Job: carry four of the seven rollers of a linear motor carriage and hold up one side of its motor housing. Datum: carriage centre at track-top level; x outward, y along, z up, in mm.

- Housing: side face at x 25.2; full-length rebate at z 4.5, open from x 23 outward; 6-32 threads, 6.5 deep, at y ±26.3, z 15.3. Its height must be trimmed by hundredths at assembly.
- Track: flank at x 24.9.
- All rollers: 13 diameter, 5 wide, bore 4, replaceable.
- Two support rollers: axes along x at y ±32, z 6.5, mid-plane x 21.5; 160 N each.
- Two guide rollers: upright axes at x 31.4, y ±25, mid-plane z -6.8; up to 39 N each.
- The housing pulls down with 280 N.
- A sensor bracket lies against the outer face, x 37.1, to align with the travel.
- Top plate above z 21.6.
- Quantity: 300 a year.

Roller positions decide how the carriage runs, so all four axle holes belong in one stiff piece. It is milled from 6061-T6 in three set-ups, its pilots are reamed, and it is tumbled and black anodised.

A ledge, 44 mm long and 2 mm wide, carries the housing. Its top is at z 4.4, which leaves 0.1 mm for a foil that trims the height. The ledge sees 280/(44 x 2) = 3 MPa. Side screw holes are 4.1 mm for a 3.5 mm thread, so the ledge takes the pull and not the screws.

Each roller sits on a shoulder screw in a reamed 4 mm pilot with an M3 thread behind it, and can be changed without a press. A support roller's load acts 3.7 mm from the block: 160 x 3.7 = 592 N mm, or 94 MPa in a 4 mm shoulder.

Below the ledge the block is cut back 0.6 mm and stands 0.9 mm from the flank.

CAD program (build123d, mm):

```python
"""Right side block."""

from build123d import *

M3 = (3, 0.5, 2.5, 3.4)
UNC6_BORE = 6.5
LEAD_IN = 0.3
PLATEN_W = 49.8
FORCER_W = 50.4
BLOCK_L, BLOCK_W, BLOCK_LOW, BLOCK_TOP, BLOCK_CORNER = 75, 11.9, -1.3, 20.1, 0.8
BLOCK_IN, BLOCK_OUT = FORCER_W / 2, FORCER_W / 2 + BLOCK_W
SIDE_Y = 26.3
SIDE_Z = 15.3
SIDE_HOLE, SIDE_BORE_DEEP = 4.1, 4.2  # oversize, so that the ledge carries the pull, not the screws
LEDGE_L = 44
LEDGE_W = 2
LEDGE_LOW = 0.4
LEDGE_TOP = 4.4
LIP_RELIEF = 0.6  # below the ledge, to keep the block clear of the track's flank
ROLLER_BORE = 4
ROLLER_D = 13
ROLLER_W = 5
SUPPORT_Y = 32
SUPPORT_Z = ROLLER_D / 2
SUPPORT_SPACER = 1.2
GUIDE_X = (PLATEN_W + ROLLER_D) / 2
GUIDE_Y = 25
GUIDE_SPACER = 3
SUPPORT_AXLE_L, GUIDE_AXLE_L = 12, 10
SUPPORT_PILOT, GUIDE_PILOT = SUPPORT_AXLE_L - ROLLER_W - SUPPORT_SPACER, GUIDE_AXLE_L - ROLLER_W - GUIDE_SPACER
AXLE_DRILL, PILOT_OVER, REAM_SHORT, GUIDE_TAP = 3.8, 0.3, 0.5, 9
LOW = (Align.CENTER, Align.CENTER, Align.MIN)
HIGH = (Align.CENTER, Align.CENTER, Align.MAX)


def drill_depth(thread, depth):
    return depth + 2 * thread[1]


def blind_thread(thread, depth):
    Hole(thread[0] / 2, depth)
    Hole(thread[2] / 2, drill_depth(thread, depth))


def lead_in_hole(diameter, depth=None, lead_in=LEAD_IN):
    CounterSinkHole(diameter / 2, diameter / 2 + lead_in, depth, 90)


def axle_pilot(depth, lead_in=LEAD_IN):
    lead_in_hole(ROLLER_BORE, depth + PILOT_OVER, lead_in)
    Hole(AXLE_DRILL / 2, depth + PILOT_OVER + REAM_SHORT)


def side_block(side):
    with BuildPart() as block:
        with BuildSketch(Plane.XY.offset(BLOCK_LOW)):
            with Locations((side * (BLOCK_IN + BLOCK_OUT) / 2, 0)):
                Rectangle(BLOCK_W, BLOCK_L)
        extrude(amount=BLOCK_TOP - BLOCK_LOW)
        chamfer(block.faces().sort_by(Axis.X)[-1 if side > 0 else 0].edges(), BLOCK_CORNER)
        with Locations((side * (BLOCK_IN - LEDGE_W / 2), 0, LEDGE_LOW)):
            Box(LEDGE_W, LEDGE_L, LEDGE_TOP - LEDGE_LOW, align=LOW)
        with Locations((side * BLOCK_IN, 0, LEDGE_LOW)):
            Box(2 * LIP_RELIEF, BLOCK_L, LEDGE_LOW - BLOCK_LOW, align=HIGH, mode=Mode.SUBTRACT)
        with Locations([Location((side * BLOCK_OUT, y, SIDE_Z), (0, side * 90, 0)) for y in (-SIDE_Y, SIDE_Y)]):
            CounterBoreHole(SIDE_HOLE / 2, UNC6_BORE / 2, SIDE_BORE_DEEP)
        with Locations([Location((side * BLOCK_IN, y, SUPPORT_Z), (0, -side * 90, 0)) for y in (-SUPPORT_Y, SUPPORT_Y)]):
            axle_pilot(SUPPORT_PILOT)
            Hole(M3[0] / 2)
    return block.part


with BuildPart() as block:
    add(side_block(1))
    with Locations([Location((GUIDE_X, y, BLOCK_LOW), (180, 0, 0)) for y in (-GUIDE_Y, GUIDE_Y)]):
        axle_pilot(GUIDE_PILOT)
        blind_thread(M3, GUIDE_TAP)

result = block.part
```
